This shaft carries the rotor and propeller of an underwater vehicle's stern thruster, at 2,500 rpm with 2 N m, 3.5 at peak, and about 140 N of thrust ahead or astern. From the front bearing's front face, two 15 x 32 x 9 bearings start at 0 and 103, a rotor with an 18 bore, to be glued on, lies from 31 to 76, and lip seals for a 15 shaft run at 119 to 126 and 130 to 137; the propeller's 12.3 mm bore reaches from 139 to 175, driven by a 4 mm cross pin at 144 and held by an M6 end screw. The front is in oil, the seals meet grease and sandy seawater, the rear bearing goes on from the propeller's end, and three shafts are needed a year.

The propeller end stands in seawater, so the shaft is 316 stainless. All seats are turned between collet and centre in one chucking, so they run true to each other, and journals and seal track are then ground.

From a 20 mm collar, diameters step down toward the propeller. The collar bears on the front bearing and takes the thrust ahead. The rotor's seat is 17.96, which leaves room for glue, and its end is the shoulder for the rear bearing and for thrust astern.

The journals are 15.01 for a light press. The seal track is 14.96, so the rear bearing slides over it without scoring. A taper at the track's end lets the seals on. Plain 316 is too soft for the track: the bar has 150 to 300 HV, and a lip seal that sand can reach wants about 55 HRC, or 600 HV, under it. Sand would wear a groove there and let the sea in. So the shaft is carburised at low temperature after grinding, with a skin at least 0.02 deep and of about 1000 HV; this keeps the steel stainless and the sizes as they are. Nothing is ground after that, since it would take the skin off.

The propeller's seat is 12. At 3.5 N m it twists with about 10 MPa before the pin hole is counted. The pin sees 3.5 / 0.012 = 290 N at each side, or 23 MPa. The M6 thread is 13 deep.

CAD program (CadQuery, mm):

```python
"""Propeller shaft. z runs toward the propeller, and the front bearing's front face lies at z = 15.
Of 316, carburised at low temperature after grinding: a skin at least 0.02 deep, of about 1000 HV, for the seals."""

import math
import cadquery as cq

POD_CAP_T = 10
POD_SPIGOT_L = 14
STATOR_AT = 46
ROTOR_BORE = 18
POD_BEARING, POD_BEARING_ATS = (15, 32, 9, 20.4), (15, 118)  # 6002
PROP_SEAT_D, PROP_HUB_FROM, PROP_SEAT_END, SHEAR_PIN_AT = 12, 154, 190, 159
PITCH = {3: 0.5, 4: 0.7, 5: 0.8, 6: 1, 8: 1.25, 10: 1.5, 12: 1.75}
PRESS = 0.02
LEAD_IN = 0.5
JOURNAL_OVER, TRACK_UNDER = 0.01, 0.04  # a bearing seat is k6; a seal track is smaller, so that the bearing passes without scoring it


def tan(degrees):
    return math.tan(math.radians(degrees))


def lathe_section(profile):
    """Half the section of a round piece, from (diameter, z) corners."""
    return cq.Workplane("XZ").polyline([(d / 2, z) for d, z in profile]).close()


def drill_depth(size, depth):
    return depth + 3 * PITCH[size]


def tapped(size, depth):
    """A blind metric thread, with its core hole three pitches deeper."""
    core, deep = size - PITCH[size], drill_depth(size, depth)
    section = lathe_section([(0, 0), (size, 0), (size, -depth), (core, -depth), (core, -deep), (0, -deep - core / 2 / tan(59))])
    return section.revolve(360, (0, 0, 0), (0, 1, 0))


END_PLAY = 0.2
POD_SEAT_END = POD_BEARING_ATS[1] + POD_BEARING[2] + END_PLAY
POD_CAP_END = POD_CAP_T + POD_SPIGOT_L
POD_CAP_SEAT = POD_BEARING_ATS[0]
JOURNAL_D, TRACK_D, TRACK_FROM, ROTOR_SEAT_D = POD_BEARING[0] + JOURNAL_OVER, POD_BEARING[0] - TRACK_UNDER, POD_SEAT_END + 1, ROTOR_BORE - 0.04
POD_SHAFT_PROFILE = [(JOURNAL_D - 1, POD_CAP_SEAT), (JOURNAL_D, POD_CAP_SEAT + LEAD_IN), (JOURNAL_D, POD_CAP_END), (20, POD_CAP_END), (20, STATOR_AT), (ROTOR_SEAT_D, STATOR_AT),
                     (ROTOR_SEAT_D, POD_BEARING_ATS[1]), (JOURNAL_D, POD_BEARING_ATS[1]), (JOURNAL_D, TRACK_FROM), (TRACK_D, TRACK_FROM), (TRACK_D, PROP_HUB_FROM - 2.5), (TRACK_D - 1.4, PROP_HUB_FROM - 0.5),
                     (PROP_SEAT_D, PROP_HUB_FROM - 0.5), (PROP_SEAT_D, PROP_SEAT_END - LEAD_IN), (PROP_SEAT_D - 1, PROP_SEAT_END)]
SHEAR_PIN_HOLE = cq.Workplane("YZ", origin=(0, 0, SHEAR_PIN_AT)).circle((4 - PRESS) / 2).extrude(PROP_SEAT_D, both=True)

shaft = (
    lathe_section([(0, POD_CAP_SEAT), *POD_SHAFT_PROFILE, (0, PROP_SEAT_END)])
    .revolve(360, (0, 0, 0), (0, 1, 0))
    .cut(tapped(6, 13).translate((0, 0, PROP_SEAT_END)))
    .cut(SHEAR_PIN_HOLE)
)

result = shaft
```
